A folding ruler's centre joint holds any angle by friction. This piece is fixed to one leg and turns between two plates of the other.
- Datum: pivot axis x 0, y 0; its own leg lies toward −x, from y 0 to −12.7.
- Gap between the plates on either side: 2.5 mm.
- The turning plates have discs 12.7 mm across; the wood of their leg is hollowed to a 6.75 mm radius.
- Pivot shank: 2.47 mm. Its play may not exceed 0.04 mm, or the open edge bows.
- Two 1.8 mm pins tie it to its own leg's plates: (−8.9, −3.3) and (−4.9, −8.6).
- Its own leg's edge strip begins at x −12.1, the wood at x −12.4.
- Load: 315 N between pivot and pins; squeeze of at least 40 N between the plates.
- 20,000 a year, in pocket damp and dust.

Both faces of the disc are brakes, so I want them flat and as large as their neighbours allow: 12.7 mm across, matching the plates and 0.4 mm clear of the wood. A rectangular tail, the full width of the leg and 12 mm long, carries the two pins and stops 0.1 mm before the strip.

The plate is blanked from 2.5 mm C260 brass, which fills the gap. The pin holes are 1.8 mm, narrower than the strip is thick, and a punch that fine would break, so they are drilled in a jig. The pivot hole is a bearing and is reamed to 2.5 mm, which leaves 0.03 mm of play. Its pressure is 315 / (2.5 × 2.47) = 51 MPa, modest for brass that turns so seldom. The holes have no countersinks, as the pins' heads lie in the outer plates.

The model, in OpenSCAD:

```openscad
// Mid plate.

$fn = 96;

INCH = 25.4;
WIDTH = INCH / 2;
THICK = 4.5;
CORNER = 0.4;  // radius on blanked outlines
RIGHT = -1;  // the half at -y
DISC = WIDTH;
PLATE = 1;
MID = THICK - 2 * PLATE;
TAIL = 12;
CENTRE_HOLE = 2.5;
FACE_PIN = 1.8;
PIN_ROWS = [3.3, 8.6];
TAIL_PINS = [[-8.9, PIN_ROWS[0]], [-4.9, PIN_ROWS[1]]];

side = RIGHT;
radius = DISC / 2;
eps = 0.01;

// The tail and the disc of the centre joint in one outline
module outline() {
    offset(r = -CORNER) offset(delta = CORNER) {
        offset(r = CORNER) offset(delta = -CORNER)
            polygon([
                [0, 0],
                [-TAIL, 0],
                [-TAIL, side * WIDTH],
                [0, side * WIDTH]
            ]);
        circle(r = radius);
    }
}

module hole(d) {
    cylinder(d = d, h = MID + 2 * eps, center = true);
}

difference() {
    linear_extrude(height = MID, center = true)
        outline();

    for (p = TAIL_PINS)
        translate([p[0], side * p[1], 0])
            hole(FACE_PIN);

    hole(CENTRE_HOLE);
}
```
